This is the hollow column of a robot arm, between a foot plate (top face z = 16) and a head plate (underside z = 357). The shoulder axis is x = y = 0, and the back is +x.

Both plates have holes for M8 screws at (−38, ±76), (40, ±76) and (120, ±76), which enter 18 mm at the foot and 15 at the head, and 6 mm dowels at (0, ±77), 8 mm into the foot end and 9 into the head end. Inside, a flange 134 across and a motor 80 square hang on the axis down to z = 211.

On the back, at x = 130, sits a panel with M4 screws at y ±68, z 26, 131 and 256. Its fittings reach inward within y ±50, z 32 to 244. Above it a cable bracket has M5 screws at y ±65, z 286 and 347, and a cable way 88 wide from z 284 to 345.

Loads: 1400 N m tilt when the tool jams, 400 N m torque. Indoors; 1,500 a year.

A column with one section from end to end suits extrusion, and 1,500 lengths a year pay for the die. I choose 6063-T6, faced and tapped at both ends and powder coated.

The section is a closed tube with 7 mm walls. The two side walls alone, 192 long and 163 apart, see 1,400,000 / (192 × 7 × 163) = 6.4 MPa when the tilt is sideways, and 6 × 1,400,000 / (2 × 7 × 192²) = 16 MPa when it is fore and aft, so threads and stiffness set the wall, not strength. The back wall is 10 mm, which gives the bracket's M5 screws two diameters of thread.

Ribs behind the M8 screws and dowels are part of the section. They keep at least 3 mm from the 134 mm flange. M8 threads are 21 deep at both ends.

Two windows open the back. The lower one is 116 × 220 for the panel's fittings and for hands at the wiring. The upper one, 94 × 68, passes the cables. The metal left between and beyond them keeps the tube closed there. Wide chamfers and a bowed front finish the shape.

The model, in build123d:

```python
"""Pedestal."""

from collections import namedtuple
from build123d import *

UP = (0, 0, 1)
DOWN = (0, 0, -1)
BACK = (1, 0, 0)
CENTRE = [(0, 0)]
PITCH = {3: 0.5, 4: 0.7, 5: 0.8, 6: 1.0, 8: 1.25, 16: 1.5}  # ISO 261 coarse; M16 is fine
TAP_DRILL = {3: 2.5, 4: 3.3, 5: 4.2, 6: 5.0, 8: 6.8, 16: 14.5}
LEAD_IN = 0.5
DOWEL_D = 6


def pair(*points):
    """Each point and its twin across the middle plane."""
    return [(x, side * y) for x, y in points for side in (1, -1)]


def level(z, out=UP):
    return Plane((0, 0, z), x_dir=(1, 0, 0), z_dir=out)


def upright(x, out=BACK):
    """A face square to x; on it, places are (y, z) when it looks back."""
    return Plane((x, 0, 0), x_dir=(0, out[0], 0), z_dir=out)


Holes = namedtuple("Holes", "kind d depth face at")
FOOT_Z = 16
PED_FRONT = -105
PED_BACK = 130
PED_HALF = 85
PED_Z = 357
PED_CHEEK, PED_BROW = (-62, PED_HALF), (-98, 45)
PED_WALL, PED_BACK_WALL = 7, 10
PED_SCREWS = pair((-38, 76), (40, 76), (120, 76))
PED_DOWELS = pair((0, 77))
PED_WINDOWS = [(0, 140, 116, 220), (0, 312, 94, 68)]  # y, z, width, height
REAR_SCREWS = [(y, z) for z in (26, 131, 256) for y in (68, -68)]
BRACKET_SCREWS = [(y, z) for z in (286, 347) for y in (65, -65)]
PED_HOLES = [*(Holes(kind, d, depth, face, at) for face in (level(PED_Z), level(FOOT_Z, DOWN))
               for kind, d, depth, at in (("tap", 8, 21, PED_SCREWS), ("ream", DOWEL_D, 9, PED_DOWELS))),
             Holes("tap through", 4, PED_BACK_WALL + 8, upright(PED_BACK), REAR_SCREWS),
             Holes("tap through", 5, PED_BACK_WALL + 8, upright(PED_BACK), BRACKET_SCREWS)]
ADD = Mode.ADD
CUT = Mode.SUBTRACT
STANDING = (Align.CENTER, Align.CENTER, Align.MIN)


def oblong(length, width, radius=0, at=(0, 0)):
    with BuildSketch() as sketch:
        with Locations(at):
            RectangleRounded(length, width, radius) if radius else Rectangle(length, width)
    return sketch.sketch


def slot(start, end, width):
    with BuildSketch() as sketch:
        SlotCenterPoint(((start[0] + end[0]) / 2, (start[1] + end[1]) / 2), end, width)
    return sketch.sketch


def prism(sketch, start, end, mode=ADD, plane=Plane.XY):
    return extrude(plane.offset(start) * sketch, amount=end - start, dir=plane.z_dir, mode=mode)


def rod(d, start, end, at=CENTRE, mode=ADD, plane=Plane.XY, end_d=None):
    with Locations(*(plane.location * Pos(x, y, start) for x, y in at)):
        if end_d:
            Cone(d / 2, end_d / 2, end - start, align=STANDING, mode=mode)
        else:
            Cylinder(d / 2, end - start, align=STANDING, mode=mode)


def cut_holes(groups):
    for kind, d, depth, face, at in groups:
        rod(d, -depth, 0, at, CUT, face)
        if kind == "tap":
            rod(TAP_DRILL[d], -depth - 2 * PITCH[d], -depth, at, CUT, face)
        if kind == "ream":
            rod(d - 0.2, -depth - 1, -depth, at, CUT, face)
        if kind.startswith(("seat", "ream")):
            rod(d, -LEAD_IN, 0, at, CUT, face, d + 2 * LEAD_IN)
        if kind == "mouth":
            rod(d, -depth, 0, at, CUT, face, d + 2 * depth)


def pedestal_outline(inset=0, back=PED_BACK, flank=()):
    half, (cheek_x, _), (brow_x, brow_y) = PED_HALF - inset, PED_CHEEK, PED_BROW
    side = [(back, half), *(p[:2] for p in flank[::-1]), (cheek_x + 0.45 * inset, half), (brow_x + 0.9 * inset, brow_y - 0.5 * inset)]
    with BuildSketch() as sketch:
        with BuildLine():
            Polyline(*[(x, -y) for x, y in side[::-1]], *side)
            ThreePointArc(side[-1], (PED_FRONT + inset, 0), (side[-1][0], -side[-1][1]))
        make_face()
        fillet([v for v in sketch.vertices() if not 0 < v.X < back - 1], 4)
        for x, y, radius in (p for p in flank if len(p) == 3):
            fillet([sketch.vertices().sort_by_distance((*corner, 0))[0] for corner in pair((x, y))], radius)
    return sketch.sketch


def pedestal_section():
    """The extruded section: a tube with a rib behind each screw and dowel."""
    with BuildSketch() as room:
        add(pedestal_outline(PED_WALL, PED_BACK - PED_BACK_WALL))
        for x, y in PED_SCREWS + PED_DOWELS:
            add(slot((x, y), (x, 1.3 * y), 16 if (x, y) in PED_SCREWS else 13), mode=CUT)
    with BuildSketch() as section:
        add(pedestal_outline())
        add(room.sketch, mode=CUT)
    return section.sketch


with BuildPart() as tube:
    prism(pedestal_section(), FOOT_Z, PED_Z)
    for y, z, width, height in PED_WINDOWS:
        prism(oblong(width, height, 9, (y, z)), -PED_BACK_WALL - 1, 0, CUT, upright(PED_BACK))
    cut_holes(PED_HOLES)

result = tube.part
```
